- Foot of a vacuum pump: carries everything, sheds 150 W into water. 600 a year.
- Datum: axis, underside z 0; angles anticlockwise from the outlet.
- Housing, bore 110, on z 54: M5 at r 66 (-45, 53, 135, 233°), 6 mm dowels at r 65 (70, 245°).
- Motor column, bore 60, on z 58: M4 at r 35.5 (-35, 85, 205°).
- Bearing 24 x 6, top at z 58; 56 mm magnets from z 52 to 22.2, M3 at r 25 (-20° and every 90°).
- Wiring board, 75 mm, top at z 16: M3 at r 33, same angles.
- Cover, spigot 84: M4 at r 63 (5, 85, 143, 213, 290°).
- Outlet M26 x 1.5 at 0°, z 31; gas arrives at r 36.5, ±9°.
- Receptacle at -65°, z 26.5: 33.3 mm body, M3 on a 31.75 square; wires descend at r 24 to 38.
- Water, 6 bar, two G 1/8; nitrogen G 1/8; earth M4.

Heat and many ports decide this part. 6061-T6 conducts well and machines quickly. It is turned first, then drilled and milled on five axes, and nickel-plated against the water.

The two spigots, 109.96 and 59.96 mm, centre housing and column; the bearing pocket is turned about the same axis. A lip over the pocket keeps the bearing in, with 0.05 mm of end play.

Water runs through four 6 mm drillings at z 9 that cross one another round the wiring bay. Each passes 48 mm from the axis, which leaves 3 mm of wall to the 84 mm bay. Their open ends are bored to 8 mm for plugs. This needs no cast-in pipe.

A milled well, 24 mm wide from r 31.5 to 50, takes the gas from both holes down to the outlet. A second opening, 22 mm wide, lets the wires through. Flat spot faces give every port a square seat for its seal.

The model, in CadQuery:

```python
"""Base."""

import cadquery as cq
from math import acos, cos, degrees, radians, sin, sqrt, tan

M3, M4, M5, G18 = (3, 0.5), (4, 0.7), (5, 0.8), (9.73, 0.907)
OUTLET_THREAD = (26, 1.5)
CLEAR = {M3: 3.4, M4: 4.5, M5: 5.5}
HEAD_SEAT = (9.5, 5.5)
PLAY = 0.05
PILOT = 0.02
DOWEL_CLEAR = (6.2, 9)
EDGE = 0.5
CORNER = 5.5
GLAND = {1.5: (2, 1.15), 2: (2.7, 1.55)}  # O-ring cord: width and depth of its groove
FOOT_H = 14
BASE_R, BASE_H, COVER_H = 72, 54, 5
BODY_R = 70
BORE_R = 55
SPIGOT_H = 4
BAY_R, BAY_H = 42, 16  # wiring bay
BASE_Z = FOOT_H + COVER_H
MIDDLE_Z = BASE_Z + BASE_H
DECK_Z = MIDDLE_Z + SPIGOT_H
OUTLET_SEAT = 69
OUTLET_Z = 31
OUTLET_STUD = 14
SOCKET_A, SOCKET_R, SOCKET_Z, SOCKET_FLAT = -65, 68.5, 26.5, (50, 42, 5)
SOCKET_PITCH = 31.75
SOCKET_BOSS = 33.3
SOCKET_GLAND, SOCKET_BORE = 38, 24
PURGE_A = -35
PURGE_Z = 39
SPOT_R = 71.3
WATER_A, WATER_Z, WATER_D, WATER_SINK = (-35, 95), 9, 6, 11  # G 1/8
CHORD_A, CHORD_R, CHORD_STEP = 23, 48, 74
EXPANDER_D, EXPANDER_SEAT = 8, 13
PIN_HOLE_A = 46.5
EARTH_A, EARTH_Z = 160, 34
BEARING = (6, 12, 6)
POT_R = 28
CORE_R = 30
DUCT_W, DUCT_R = 22, (24, 38)  # the wires' way down to the receptacle
BEARING_Z = DECK_Z - BEARING[2]
FLIP = cq.Location((0, 0, 0), (0, 1, 0), 180)


def raised(z):
    return cq.Location((0, 0, z))


def port(angle, r, z):
    """A place on the side of the pump, its z pointing outward and its y up."""
    return (cq.Location((0, 0, 0), (0, 0, 1), angle) * cq.Location((0, -r, z))
            * cq.Location((0, 0, 0), (1, 0, 0), 90))


def around(r, angles):
    return [cq.Location((r * sin(radians(a)), -r * cos(radians(a)), 0)) for a in angles]


QUARTERS = [SOCKET_A + 45 + 90 * i for i in range(4)]
POT_SCREWS = around(25, QUARTERS)
BOARD_SCREWS = around(33, QUARTERS)
DOWELS = around(65, (70, 245))
BASE_SCREWS = around(66, (-45, 53, 135, 233))  # between the ports
COVER_SCREWS = around(63, (5, 85, 143, 213, 290))  # between the water drillings
COLUMN_SCREWS = around(35.5, [SOCKET_A + 30 + 120 * i for i in range(3)])
SOCKET = port(SOCKET_A, SOCKET_R, SOCKET_Z)
SOCKET_SCREWS = [SOCKET * cq.Location((x * SOCKET_PITCH / 2, y * SOCKET_PITCH / 2, 0))
                 for x in (-1, 1) for y in (-1, 1)]
OUTLET, PURGE, EARTH = port(0, OUTLET_SEAT, OUTLET_Z), port(PURGE_A, SPOT_R, PURGE_Z), port(EARTH_A, SPOT_R, EARTH_Z)
WATER = [port(a, SPOT_R, WATER_Z) for a in WATER_A]
PIN_HOLE = port(PIN_HOLE_A, BASE_R, WATER_Z)
PURGE_RISER = raised(BAY_H) * around(39.5, [PURGE_A])[0] * FLIP
HALF_CHORD = sqrt(BASE_R**2 - CHORD_R**2)
CHORDS = [port(CHORD_A + degrees(acos(CHORD_R / BASE_R)) + i * CHORD_STEP, CHORD_R, WATER_Z)
          * cq.Location((0, 0, 0), (0, 1, 0), 90 * side) * raised(HALF_CHORD)
          for i, side in enumerate((-1, 1, -1, -1))]
CHORD_DEPTHS = (91, 91, 91, 83)
BASE_SEATS = [(OUTLET, 34, 0), (OUTLET, OUTLET_THREAD[0] + 2 * GLAND[1.5][0], GLAND[1.5][1]),
              (SOCKET, SOCKET_GLAND, GLAND[1.5][1]), (SOCKET, SOCKET_BOSS + 0.7, 2.5), (SOCKET, SOCKET_BORE, 37), (PURGE, 14, 0), (EARTH, 12, 0),
              *[(at, 16.5, 0) for at in WATER], *[(at, EXPANDER_D, EXPANDER_SEAT) for at in CHORDS]]
BASE_DRILLINGS = [(PURGE, 3, 33), (PURGE_RISER, 3, PURGE_Z - BAY_H + 1), (PIN_HOLE, 7, 5), *[(at, 8, 18) for at in WATER],
                  *[(raised(BASE_H) * at, *DOWEL_CLEAR) for at in DOWELS]]
BASE_TAPS = [([OUTLET], OUTLET_THREAD, OUTLET_STUD + 1), (SOCKET_SCREWS, M3, 7), ([EARTH], M4, 9), *[([at], G18, 8.5) for at in (PURGE, *WATER)],
             ([raised(DECK_Z - BASE_Z) * at for at in COLUMN_SCREWS], M4, 10), ([at * FLIP for at in COVER_SCREWS], M4, 9),
             ([raised(BAY_H) * at * FLIP for at in BOARD_SCREWS], M3, 7.5)]


def turned(*points):
    """Revolves a section of (r, z) points about z; a third number chamfers that corner."""
    outline = []
    for i, (r, z, *size) in enumerate(points):
        corner = cq.Vector(r, z)
        if size:
            for beside in (points[i - 1], points[(i + 1) % len(points)]):
                outline.append(corner + (cq.Vector(*beside[:2]) - corner).normalized() * size[0])
        else:
            outline.append(corner)
    return cq.Workplane("XZ").polyline(outline).close().revolve(360, (0, 0, 0), (0, 1, 0))


def bored(d, depth):
    return cq.Workplane("XY").circle(d / 2).extrude(-depth)


def drilled(d, depth):
    """A blind hole with the point of a 118 degree drill."""
    return turned((0, 0), (d / 2, 0), (d / 2, -depth), (0, -depth - d / 2 / tan(radians(59))))


def core_hole(thread, depth):
    """Tap drill, and how deep it goes for a thread of that depth."""
    return round(thread[0] - thread[1], 1), depth + 3 * thread[1]


def tapped(thread, depth):
    d, core_depth = core_hole(thread, depth)
    return turned((0, 0), (thread[0] / 2, 0), (thread[0] / 2, -depth), (d / 2, -depth),
                  (d / 2, -core_depth), (0, -core_depth - d / 2 / tan(radians(59))))


def window(angle, width, inner, outer, height):
    """A milled opening that lies across a radius."""
    return (cq.Workplane("XY")
            .box(width, outer - inner, height, centered=(True, True, False))
            .edges("|Z").fillet(CORNER)
            .translate((0, -(inner + outer) / 2, 0))
            .rotate((0, 0, 0), (0, 0, 1), angle))


def cut_at(body, places, tool):
    for place in places:
        body = body.cut(tool.val().moved(place))
    return body


DUCT, WELL = (SOCKET_A, DUCT_W, *DUCT_R), (0, 24, 31.5, 50)


def base_body():
    deck, seat = BASE_H + SPIGOT_H, BEARING_Z - BASE_Z
    wide, deep = GLAND[2]
    return turned((BAY_R + wide, 0), (BASE_R, 0, 0.3), (BASE_R, BASE_H - 3.7), (BODY_R, BASE_H), (BORE_R - PILOT, BASE_H),
                  (BORE_R - PILOT, deck, EDGE), (CORE_R - PILOT, deck), (CORE_R - PILOT, deck + 2.5, EDGE), (10.5, deck + 2.5),
                  (10.5, deck + PLAY), (BEARING[1], deck + PLAY), (BEARING[1], seat, EDGE), (POT_R, seat),
                  (POT_R, BAY_H, EDGE), (BAY_R, BAY_H), (BAY_R, deep, 0.3), (BAY_R + wide, deep))


base = base_body()
base = base.cut(window(*DUCT, DECK_Z))
base = base.cut(window(*WELL, BASE_H).translate((0, 0, OUTLET_Z)))  # gas well down to the outlet
base = cut_at(base, [SOCKET], cq.Workplane("XY").box(*SOCKET_FLAT, centered=(True, True, False)))
for place, d, depth in BASE_SEATS:
    base = cut_at(base, [place * raised(5)], bored(d, depth + 5))
for place, d, depth in BASE_DRILLINGS + [(at, WATER_D, depth) for at, depth in zip(CHORDS, CHORD_DEPTHS)]:
    base = cut_at(base, [place], drilled(d, depth))
for tool in (bored(CLEAR[M5], DECK_Z), bored(*HEAD_SEAT)):
    base = cut_at(base, [at * FLIP for at in BASE_SCREWS], tool)
for places, thread, depth in BASE_TAPS:
    base = cut_at(base, places, tapped(thread, depth))
base = cut_at(base, WATER, turned((0, 0), (WATER_SINK / 2, 0), (0, -WATER_SINK / 2)))
base = cut_at(base, [raised(BEARING_Z - BASE_Z) * at * FLIP for at in POT_SCREWS], bored(M3[0], 9))

result = base
```
